Design the end closure through which a damper's rod slides. The datum is the cylinder's mouth.

The cylinder has a 25 mm bore, an M27 × 1 thread 7.5 mm deep at the mouth, and is 30 mm outside. Below the thread, a 26 mm run-out and a lead-in cone reach down to 10 mm, where the full bore begins. An oil port in its wall opens from 13.5 to 16.5 mm below the mouth and has to stay free. The rod is 10 mm thick. Its end fitting comes down to 11.3 mm above the mouth. A cover surrounds the closure from 3.2 to 4.5 mm above the mouth, with a 21 mm hole.

Fit these parts: a U-cup 10 × 18 × 5, a lined bush 10 × 12 × 8, a wiper 10 × 16 × 3, a 20 mm ring 2 mm thick that retains the U-cup, and an O-ring 22 × 1.5. Oil pressure is 53 bar, and 200 bar on test. 1,500 are needed yearly.

All the seats must be concentric with the bore, so the gland is turned from 7075-T6, with spigot, thread and the seats of bush and seal in one chucking.

From the oil side the seats step down: 20 mm for the retainer, 18 for the U-cup, 12 for the bush. The seal thus goes in from below, and oil pressure pushes it against a solid step. The wiper sits in a closed groove at the outer end, behind a 14 mm lip.

The 24.96 mm spigot ends 13.5 mm deep, level with the port's edge, and carries the O-ring below the thread, which so stays dry. On test the oil pushes with 20 × 412 = 8.2 kN; over 4.1 mm of full thread, whose ridges fill three quarters of that length where they would shear, at 25.9 mm, that is 33 MPa, a tenth of the alloy's shear strength.

A 30 mm flange, 2 mm thick, seats on the mouth, with two holes for a pin spanner. Above it a 20 mm boss passes the cover and ends at 7 mm, clear of the rod's fitting.

The model, in build123d:

```python
"""Gland. z points outward, and the cylinder's mouth lies at z = 110 (CYLINDER_Z1)."""

import math
from itertools import accumulate
from typing import NamedTuple
from build123d import *

SIDES = (-1, 1)
DOWN = (0, 0, -1)
RELIEF = (1.4, 1.5)
LEAD = 0.4  # lead-in chamfer
RUN = 0.02


class Drilling(NamedTuple):
    """A drilled hole, `depth` deep to the drill's tip, and tapped `thread` deep if it has a `tap`; `sink` is its countersink's diameter."""
    at: tuple
    along: tuple
    d: float
    depth: float
    tap: float = 0
    thread: float = 0
    sink: float = 0


def tan(degrees):
    return math.tan(math.radians(degrees))


BORE = 25
ROD_D = 10
BARREL_D = 30
END_THREAD = 27
END_THREAD_L = 7.5
GLAND_Z = 96.5
CYLINDER_Z1 = 110
ORING_ROOT, ORING_SLOT = 22.6, 2  # for O-rings 22 x 1.5
GLAND_Z1, GLAND_BOSS_D, GLAND_FLANGE_T, GLAND_RING_Z = 117, 20, 2, 98.7
RETAINER, ROD_SEAL, ROD_BUSH, WIPER = (20, 2), (18, 5.2), (12, 8), (16, 3)  # diameter and depth of their seats in the gland
WIPER_Z, WIPER_LIP_D = 113, 14  # a lip closes the wiper's groove


def in_hole(hole, sunk=0):
    """The place of a screw or plug in a drilling, its origin `sunk` below the mouth."""
    return Plane(Vector(hole.at) + Vector(hole.along) * sunk, z_dir=-Vector(hole.along)).location


def tip(d):
    """Length of a 118 degree drill point."""
    return d / 2 / tan(59)


GLAND_HOLES = [Drilling((0, s * 12.3, CYLINDER_Z1 + GLAND_FLANGE_T), DOWN, 2.5, 1.5) for s in SIDES]  # for a pin spanner


def outline(*corners, plane=Plane.XZ):
    """A closed sketch through corners; a third number reaches that corner by an arc of this radius."""
    with BuildSketch(plane) as sketch:
        with BuildLine():
            for a, b in zip(corners, corners[1:] + corners[:1]):
                if len(b) == 3:
                    RadiusArc(a[:2], b[:2], b[2])
                else:
                    Line(a[:2], b)
        make_face()
    return sketch.sketch


def groove(outer, root, start, width):
    """The four corners of a turned groove, from diameters."""
    return (outer / 2, start), (root / 2, start), (root / 2, start + width), (outer / 2, start + width)


def relief(d, shoulder, side, size=RELIEF):
    """The corners of a thread's relief, below (-1) or above (1) its shoulder."""
    corners = groove(d, d - size[0], min(shoulder, shoulder + side * size[1]), size[1])
    return corners[:3] if side < 0 else corners[1:]


def rod(d, z0, z1, at=(0, 0)):
    return Solid.make_cylinder(d / 2, z1 - z0, Plane((*at, z0)))


def drilled(hole):
    """The room that a drilling leaves; its thread is plain, at the major diameter."""
    r, over = hole.d / 2, 0.6
    mouth = [(hole.tap / 2, over), (hole.tap / 2, -hole.thread), (r, -hole.thread)] if hole.tap else [(r, over)]
    if hole.sink:
        mouth[:1] = [(hole.sink / 2 + over, over), (mouth[0][0], mouth[0][0] - hole.sink / 2)]
    return in_hole(hole) * Solid.revolve(outline((0, over), *mouth, (r, tip(hole.d) - hole.depth), (0, -hole.depth)).face(), 360, Axis.Z)


def drill(*holes):
    add([drilled(hole) for hole in holes], mode=Mode.SUBTRACT)


r, thread, flange_top = (BORE - 2 * RUN) / 2, END_THREAD / 2, CYLINDER_Z1 + GLAND_FLANGE_T
start = CYLINDER_Z1 - END_THREAD_L + 1.5
with BuildPart() as gland:
    revolve(outline((ROD_D / 2 + 0.25, GLAND_Z), (r - LEAD, GLAND_Z), (r, GLAND_Z + LEAD), *groove(2 * r, ORING_ROOT, GLAND_RING_Z - ORING_SLOT / 2, ORING_SLOT),
                    (r, start - 0.6), (thread, start + 0.4), *relief(END_THREAD, CYLINDER_Z1, -1), (BARREL_D / 2, CYLINDER_Z1),
                    (BARREL_D / 2, flange_top - LEAD), (BARREL_D / 2 - LEAD, flange_top), (GLAND_BOSS_D / 2, flange_top), (GLAND_BOSS_D / 2, GLAND_Z1 - LEAD),
                    (GLAND_BOSS_D / 2 - LEAD, GLAND_Z1), (ROD_D / 2 + 0.25, GLAND_Z1)), Axis.Z)
    seats = (RETAINER, ROD_SEAL, ROD_BUSH)
    for (d, _), depth in zip(seats, accumulate(seat[1] for seat in seats)):
        add(rod(d, GLAND_Z, GLAND_Z + depth), mode=Mode.SUBTRACT)
    add([rod(WIPER[0], WIPER_Z, WIPER_Z + WIPER[1]), rod(WIPER_LIP_D, WIPER_Z, GLAND_Z1)], mode=Mode.SUBTRACT)
    chamfer([gland.edges().filter_by(GeomType.CIRCLE).group_by(Axis.Z)[k].sort_by(SortBy.RADIUS)[0] for k in (0, -1)], 0.3)
    drill(*GLAND_HOLES)

result = gland.part
```
